This is the outer side of a track beam on a 1.9 t tracked pump robot. Positions are x from the beam's middle, rear positive, and height above ground, in mm.

- Hold five track rollers by M12 bolts: at x ±510 and ±170, height 115, and at x 0, height 329. One roller may briefly carry 9.3 kN, half of it on this side.
- Guide the idler's 30 mm axle at x -792, height 222. The idler enters from the front with its axle fitted, and must draw back 36 mm.
- Join closing plates whose top is at height 280, and two 10 mm bulkheads under them, at x -250 to -240 and 420 to 430, from height 180 to 272.
- Carry 20 mm cover posts at (-745, 114), (0, 114) and (-555, 346), and a removable rear cover plate on two M10 screws at (548, 180) and (548, 245).
- Give a grease gun access at (-305, 222).
- Stay between the track runs, heights 50 and 394. The sprocket goes on from outside; its teeth begin at x 596.
- Mud and water; 80 a year.

Everything here lies in one plane, so I laser-cut the part from 10 mm S355 plate, then drill and tap the two M10 holes. At 4.7 kN, a roller bolt presses on its hole with 4,700 / (12 × 10) = 39 MPa.

The main strip runs from height 85 to 288. That leaves 35 mm over the lower track run and an 8 mm lip above the closing plates for a weld. Only two ears rise higher, one for the top roller and one for the upper cover post; a full-height plate would add steel for nothing.

The idler slot is 30.5 mm wide and open at the nose, so the fitted axle slides straight in. It ends at x -735, which gives about 42 mm of draw-back. The plate stops at x 575, 21 mm short of the sprocket's teeth. A 70 × 40 mm window lets the grease gun in.

The part in CadQuery (millimetres):

```python
"""Outer plate, drawn flat: x from the beam's middle, y the height above ground, z the thickness."""

import cadquery as cq

CLEAR = {3: 3.4, 4: 4.5, 5: 5.5, 6: 6.6, 8: 9, 10: 11, 12: 13.5, 16: 17.5, 20: 22}  # ISO 273 medium
TRACK_PITCH = 72
STRAIGHT_LINKS = 22
WHEEL_X, WHEEL_Z = STRAIGHT_LINKS * TRACK_PITCH / 2, 222
TRACK_IN = 172
ROLLER_D = 130
ROLLER_RISE = TRACK_IN - ROLLER_D / 2
ROLLERS = [(x, WHEEL_Z - ROLLER_RISE) for x in (-510, -170, 170, 510)] + [(0, WHEEL_Z + ROLLER_RISE)]
PLATE = 10
SIDE_LOW, SIDE_HIGH, SIDE_NOSE, SIDE_TAIL = 85, 288, -860, 575
SLOT_END, SLOT_W = -735, 30.5  # the idler goes back 36 to take the track off
BULKHEAD_X = (-250, 420)
COVER_FRONT = [(-745, 114), (0, 114), (-555, 346)]
TAIL_BOLTS = [(548, 180), (548, 245)]


def outline(*corners):
    """A flat plate of the given outline; a third number is the radius at that corner."""
    plate = cq.Workplane("XY").polyline([c[:2] for c in corners]).close().extrude(PLATE)
    for x, y, *radius in corners:
        if radius:
            plate = plate.edges(cq.selectors.NearestToPointSelector((x, y, PLATE / 2))).fillet(radius[0])
    return plate


def bores(plate, points, diameter):
    """Round holes through the plate."""
    return plate.cut(cq.Workplane("XY").pushPoints(points).circle(diameter / 2).extrude(PLATE))


def slot(plate, point, length, width):
    """A slot along x through the plate."""
    return plate.cut(cq.Workplane("XY").pushPoints([point]).slot2D(length, width).extrude(PLATE))


def side_holes(plate):
    """What both side plates of a track beam have: the idler's slot and the rollers' bolt holes."""
    plate = slot(plate, (SIDE_NOSE, WHEEL_Z), 2 * (SLOT_END - SIDE_NOSE), SLOT_W)
    return bores(plate, ROLLERS, CLEAR[12])


ROLLER_EAR = [(70, SIDE_HIGH, 20), (25, 356, 20), (-25, 356, 20), (-70, SIDE_HIGH, 20)]
SIDE_FRONT = [(SIDE_NOSE, SIDE_HIGH, 15), (SIDE_NOSE, 150, 30), (-WHEEL_X, SIDE_LOW, 30)]


def make_outer_plate():
    x, z = COVER_FRONT[2]
    cover_ear = [(x + 55, SIDE_HIGH, 20), (x + 20, z + 22, 15), (x - 20, z + 22, 15), (x - 55, SIDE_HIGH, 20)]
    plate = outline(*SIDE_FRONT, (SIDE_TAIL, SIDE_LOW, 15), (SIDE_TAIL, SIDE_HIGH, 15), *ROLLER_EAR, *cover_ear)
    plate = side_holes(plate)
    plate = bores(plate, TAIL_BOLTS, 10)
    return slot(plate, (BULKHEAD_X[0] - 50, WHEEL_Z), 70, 40)  # the grease gun reaches the adjuster here


result = make_outer_plate()
```
